720 a year, for the hinges of narrow swinging gates in a damp, chilled hall. Nobody will grease them.

A steel strap is curled into a knuckle with a bore of 22, 44 high. It swings through 90° round a fixed stainless pin of 11.9. A steel ear lies across the pin below the knuckle, its face 24 from the knuckle's middle; steel must not rub on it. Upward there is plenty of free pin. At the top hinge the ear lies above the knuckle instead, 28.7 from its middle.

The gate weighs about 9 kg and rests on the ear through this part. If a pallet overruns into a shut gate, the lowest hinge gets about 2.5 kN square to the pin, at rest. The curled bore is only as round as the bending leaves it. It must be possible to push the part in by hand.

Dry running against stainless steel in damp air points to acetal, which needs no grease and hardly swells. At this number a lathe turns it from rod and parts it off; a mould would not pay.

The body is 21.8 in diameter, 0.2 under the knuckle's bore, so it goes in by hand although the curl is not quite round. The bore is 12, which leaves 0.1 on the pin. Over its full length of 46 the overrun presses with 2500 / (12 x 46) = 4.5 MPa, low for acetal.

At one end a flange, 26 across and 2 thick, fills the space between knuckle and ear at the two lower hinges. It keeps steel off steel and carries the 9 kg. Both ends of the bore are chamfered for the pin.

CAD program (FreeCAD, mm):

```python
"""Hinge bush."""

import FreeCAD as App
import Part
from FreeCAD import Vector

HINGE_PIN = 12
CURL_R = 11
KNUCKLE_H = 44
FORK_SHORT = 24


def turned(points):
    """Revolves a profile of (radius, z) or (radius, z, chamfer) about Z."""
    profile = []
    for before, p, after in zip(points[-1:] + points, points, points[1:] + points[:1]):
        here = Vector(p[0], 0, p[1])
        if len(p) == 3:
            for q in (before, after):
                along = (Vector(q[0], 0, q[1]) - here).normalize()
                profile.append(here + along * p[2])
        else:
            profile.append(here)
    face = Part.Face(Part.makePolygon(profile + profile[:1]))
    return face.revolve(Vector(0, 0, 0), Vector(0, 0, 1), 360)


def make_hinge_bush():
    low, top = -FORK_SHORT, KNUCKLE_H / 2
    return turned([
        (HINGE_PIN / 2, low, 0.4),
        (13, low, 1.2),
        (13, -top),
        (CURL_R - 0.1, -top),
        (CURL_R - 0.1, top, 0.8),
        (HINGE_PIN / 2, top, 0.4),
    ])


result = make_hinge_bush()
Part.show(result)
```
